A motor drives a ball screw through a jaw coupling with a rubber-like spider. Design one hub that serves on both shafts, 4,000 a year.

Measure from the hub's shaft-side face. The shafts are 12 mm, with 4 mm keys that stand 1.5 mm proud; the screw's journal is 15 mm long. The spider has a 14.6 mm centre and four lobes, which need gaps of 7 mm between neighbouring jaws. The second hub faces this one, turned by 90 degrees, with 11 mm between the two hub bodies.

Peak torque is 4 N m in both directions, with no backlash allowed on the shaft. The hub must go on and off without pulling the motor apart, and must pass a 40 mm bore. Keep it light, as it starts and stops all day.

A key alone has play, so the hub clamps its shaft by friction and the key is only a backup. For 4 N m on 12 mm at a friction of 0.15, each half must press with 4 / (0.15 × 0.012) = 2.2 kN. The slit's hinge is 13.5 mm from the shaft's centre and the screw 23 mm from the hinge, so the screw needs 1.3 kN. An M4 gives about 3 kN, which leaves some for bending the slit shut.

The body is 30 mm in diameter and 15.5 mm long, to suit the journal. The slit is 1 mm wide and lies between the jaws, so it cuts into neither. The M4 head has a flat seat 3.5 mm from the slit.

Two jaws, 10.2 mm long, stop 0.8 mm short of the other hub. Their open, flat flanks can be milled with a plain cutter. The material is aluminium 6061: turned, keyway broached, milled, drilled, tapped and slit.

CAD program (CadQuery, mm):

```python
"""Hub. Slit toward +x, jaws and keyway along y."""

from math import radians, sin
import cadquery as cq

CLEARANCE = {3: 3.4, 4: 4.5, 5: 5.5, 6: 6.6}
COUNTERBORE = {3: 6, 4: 7.5, 5: 9.5}
KEY_W = 4
KEYWAY = 1.8
EDGE = 0.5
HUB_D, HUB_L, HUB_BORE, JAW_L, JAW_BORE = 30, 15.5, 12, 10.2, 15
SLIT_W, SLIT_END = 1, 12
CLAMP_X, CLAMP_Z, CLAMP_SEAT = 9.5, HUB_L / 2, 4
CLAMP_SCREW = cq.Workplane("XZ", origin=(CLAMP_X, -CLAMP_SEAT, CLAMP_Z))
LOBE_W = 7

apex = LOBE_W / 2 / sin(radians(45))
wedges = (
    cq.Workplane("XY", origin=(0, 0, HUB_L))
    .polyline([(0, apex), (HUB_D / 2, apex + HUB_D / 2), (-HUB_D / 2, apex + HUB_D / 2)])
    .close()
    .extrude(JAW_L)
    .mirror("XZ", union=True)
)
jaws = (
    cq.Workplane("XY", origin=(0, 0, HUB_L))
    .circle(HUB_D / 2)
    .circle(JAW_BORE / 2)
    .extrude(JAW_L)
    .intersect(wedges)
)
bore = (
    cq.Workplane("XY")
    .circle(HUB_BORE / 2)
    .extrude(HUB_L + JAW_L)
)
keyway = (
    cq.Workplane("XY")
    .center(0, (HUB_BORE / 2 + KEYWAY) / 2)
    .rect(KEY_W, HUB_BORE / 2 + KEYWAY)
    .extrude(HUB_L + JAW_L)
)
slit = (
    cq.Workplane("XY")
    .center(HUB_D / 2 - SLIT_END, 0)
    .rect(HUB_D, SLIT_W)
    .extrude(HUB_L + JAW_L)
)

hub = (
    cq.Workplane("XY")
    .circle(HUB_D / 2)
    .extrude(HUB_L)
    .faces("<Z")
    .edges()
    .chamfer(EDGE)
    .union(jaws)
    .cut(bore.union(keyway).union(slit))
    .cut(CLAMP_SCREW.circle(COUNTERBORE[4] / 2).extrude(HUB_D))
    .cut(CLAMP_SCREW.circle(CLEARANCE[4] / 2).extrude(-CLAMP_SEAT))
    .cut(CLAMP_SCREW.circle(4 / 2).extrude(HUB_D, both=True))  # M4
)

result = hub
```
